Small part, twelve a year. In the rover's gripper, flat bars 5 mm thick swing in pairs on ground pins of 5.96 mm. Something on each pin must keep the two bars of a pair 20.5 mm apart, so that they can't lean in when the gripper is pushed sideways. The finger between their far ends is 20 mm thick and has to stay free.

The bars' holes are 6 mm. The piece may turn on the pin or stand still, and isn't clamped. At full opening the pusher's flat front face comes to 7.8 mm from the pin's axis, over the whole gap. The gripper works in rain and grit and can't be greased often.

A plain tube on the pin does it: bright stainless 303 bar, faced, drilled and parted off in one go on the lathe. It won't rust onto the pin.

The length is the gap itself, 20.5 mm, which leaves the finger 0.5 mm of play in all. The bore is 6.1 mm, 0.14 over the pin, so it slides on by hand and a little grit doesn't jam it.

The outside could be anything up to 15 mm before the pusher touches. At 10 mm it keeps 2.8 mm clear, and each end still bears on its bar with a flat ring about 1.3 mm wide round the hole. The edges are broken by 0.3 mm so that they don't scrape the bars.

The part in build123d (millimetres):

```python
"""Pivot sleeve."""

from collections import namedtuple
from functools import cache
from math import acos, sin, tan
from build123d import *

def rounded_path(points, close=False):
    """Lines through (x, y) or (x, y, corner radius)."""
    spots, count = [Vector(p[0], p[1]) for p in points], len(points)
    corners = []
    for k, (p, here) in enumerate(zip(points, spots)):
        if len(p) < 3:
            corners.append((here, None, here))
            continue
        back, on = (spots[k - 1] - here).normalized(), (spots[(k + 1) % count] - here).normalized()
        half = acos(back.dot(on)) / 2
        corners.append((here + back * (p[2] / tan(half)), here + (back + on).normalized() * (p[2] / sin(half) - p[2]), here + on * (p[2] / tan(half))))
    edges = []
    for k, (start, middle, end) in enumerate(corners):
        if middle is not None:
            edges.append(Edge.make_three_point_arc(start, middle, end))
        if (close or k < count - 1) and (corners[(k + 1) % count][0] - end).length > 1e-6:
            edges.append(Edge.make_line(end, corners[(k + 1) % count][0]))
    return Wire(edges)


Profile = namedtuple("Profile", "outer inner")


def profile(start, outer, inner=(), edge=0.5, blend=0):
    """A turned profile as (r, z). outer and inner are steps (diameter, z where it ends); open corners are chamfered. blend: the radius at the foot of each outer step down."""

    def line(steps, sign):
        points, z0 = [], start
        for k, (d, z1) in enumerate(steps):
            ends = []
            for other in (k - 1, k + 1):
                rise = sign * (d - steps[other][0]) / 2 if 0 <= other < len(steps) else 9
                ends.append(min(edge, 0.4 * (z1 - z0)) if d and rise >= 2 * edge else 0)
            r = d / 2
            foot = (r, z0, blend) if blend and sign > 0 and k and steps[k - 1][0] > d else (r, z0)
            points += [(r - sign * ends[0], z0), (r, z0 + ends[0])] if ends[0] else [foot]
            points += [(r, z1 - ends[1]), (r - sign * ends[1], z1)] if ends[1] else [(r, z1)]
            z0 = z1
        return points

    return Profile(line(outer, 1), line(inner or [(0, outer[-1][1])], -1))


def turned(shape, mode=Mode.ADD):
    points = shape.outer + shape.inner[::-1] if isinstance(shape, Profile) else shape
    revolve(Plane.XZ * Face(rounded_path(points, True)), Axis.Z, mode=mode)


def plain_turned(shape):
    with BuildPart() as piece:
        turned(shape)
    return piece.part


POST_L = 20.5
PIVOT_SLEEVE = profile(-POST_L / 2, [(10, POST_L / 2)], [(6.1, POST_L / 2)], 0.3)


@cache
def make_pivot_sleeve():
    return plain_turned(PIVOT_SLEEVE)


result = make_pivot_sleeve()
```
